The lifting arm of a combat robot has two side frames. In each, a 25 × 25 × 2.5 mm steel tube runs from the hinge to the knee, where the ram pushes. The tube alone is too highly stressed, so a lower member is wanted to work with it.

- It is welded between the hinge sleeve and the knee boss, whose facing sides are 357 mm apart.
- Its centre line lies 25 mm below the tube's.
- A zigzag of 6 mm rod is welded to the outer faces of tube and member, which must be flush. It meets the member every 76 mm or less.
- Worst load: the ram fires against the travel lock, which stands to one side and bends the two side frames with about 1,000 N·m together and stretches their undersides. A blocked scoop compresses them, with about half that moment.

Two a year; keep the arm light.

With an even share, each side frame carries 500 N·m. The tube's own modulus, less its 3 mm rounded corners, is about 1,450 mm³, so alone it would reach about 345 MPa, close to the 355 MPa yield of S355.

An 8 mm square bar of the same steel, 25 mm lower, changes that. If the zigzag makes the two work together, the stress falls to about 235 MPa at the bar's lower face and 185 MPa in the tube. The bar weighs only about 0.18 kg.

When the scoop is blocked the bar is in compression, but the rod holds it every 76 mm, and over that length it would yield, at about 23 kN, before it buckled.

Square bar gives the rod a flat face to weld to, flush with the tube's side. It is sawn to 357 mm with plain ends, and the welds fill the gaps against the round bosses.

The lock pulls from one side, so the nearer frame takes more than half. That needs a load test.

The model, in CadQuery:

```python
"""Arm chord."""

import math
import cadquery as cq


def tan(angle):
    return math.tan(math.radians(angle))


TUBE = 25
KNEE = 402
KNEE_BEND = 48
SLEEVE_D = 32
KNEE_BOSS_D = 25
KNEE_PIN_Y = (TUBE + KNEE_BOSS_D / 2) * tan(KNEE_BEND / 2) - KNEE
CHORD, CHORD_LENGTH = 8, -KNEE_PIN_Y - (KNEE_BOSS_D + SLEEVE_D) / 2

chord = (
    cq.Workplane("XY")
    .box(CHORD, CHORD_LENGTH, CHORD)
    .translate((0, -CHORD_LENGTH / 2, 0))
)

result = chord
```
